Bare steel must not touch the winding of our 400 V inverter-fed motor. Please design the insulation that lines each stator slot; with 36 slots a motor we need 90,000 a year.

From the motor's axis, the slot starts behind the tooth tips at radius 36 mm, where it is 3.5 mm wide. Its flanks open by 5° a side down to a round bottom of 2.7 mm radius, centred at 47 mm. The stack is 100 mm long and its end edges are sharp.

The wires are pulled in through the open side. A separate cap then closes that side and laps the inner faces of your piece from radius 37 to 40 mm. Every bit of thickness costs copper. At full load the winding is expected to pass 130 °C; the inverter cuts off at 150 °C.

A strip of aramid paper folded to a U follows the slot's flanks and round bottom in one piece, with no seam near the iron. It is cut on a steel-rule die and folded over a form.

Aramid paper 0.25 mm thick folds well and resists the wires as they are pulled in. On both flanks together it takes only 0.5 mm of the slot's width. The legs stop at radius 36 mm, level with the underside of the tooth tips, so the cap has its full lap and nothing hangs in the mouth.

The piece is 106 mm long. The 3 mm that stand out at each end keep the wires off the stack's sharp edges and lengthen the path from copper to iron.

Heat decides the material. PET film is usually good to about 130 °C, so it would not cover the full load asked for. It would fall short by up to 20 °C before the inverter cuts off. The paper is of class H (180 °C), which leaves 30 °C above the cut-off. The cap lies in the same heat, so its designer is asked for class H too. The ageing test is still to be done, on this paper.

CAD program (build123d, mm):

```python
"""Slot liner. A strip of aramid paper folded to a U, up to the tooth tips. Origin: on the motor's axis, at the middle of the stack."""

import math
from build123d import *

SHEET_T, SHEETS = 0.5, 200
STACK_L = SHEET_T * SHEETS
SLOTS = 36
SLOT_TOP = 36
SLOT_END = 47
SLOT_R = 2.7
SLOT_FLARE = 180 / SLOTS  # keeps the teeth parallel
LINER_T = 0.25  # aramid paper, class H
LINER_OUT = 3


def slope(degrees):
    return math.tan(math.radians(degrees))


def polar(radius, degrees):
    return radius * math.cos(math.radians(degrees)), radius * math.sin(math.radians(degrees))


def slot_flank(inset, start):
    """Upper flank of the slot on +X, moved in by inset: its point at radius start, and where it meets the round bottom."""
    u, v = polar(SLOT_R - inset, 90 + SLOT_FLARE)
    return (start, v - (SLOT_END + u - start) * slope(SLOT_FLARE)), (SLOT_END + u, v)


def slot_sketch(inset, start):
    (u0, v0), (u1, v1) = slot_flank(inset, start)
    with BuildSketch() as slot:
        with BuildLine():
            Polyline((u1, v1), (u0, v0), (u0, -v0), (u1, -v1))
            ThreePointArc((u1, -v1), (SLOT_END + SLOT_R - inset, 0), (u1, v1))
        make_face()
    return slot.sketch


with BuildPart() as liner:
    with BuildSketch():
        add(slot_sketch(0, SLOT_TOP))
        add(slot_sketch(LINER_T, SLOT_TOP - 1), mode=Mode.SUBTRACT)
    extrude(amount=STACK_L / 2 + LINER_OUT, both=True)

result = liner.part
```
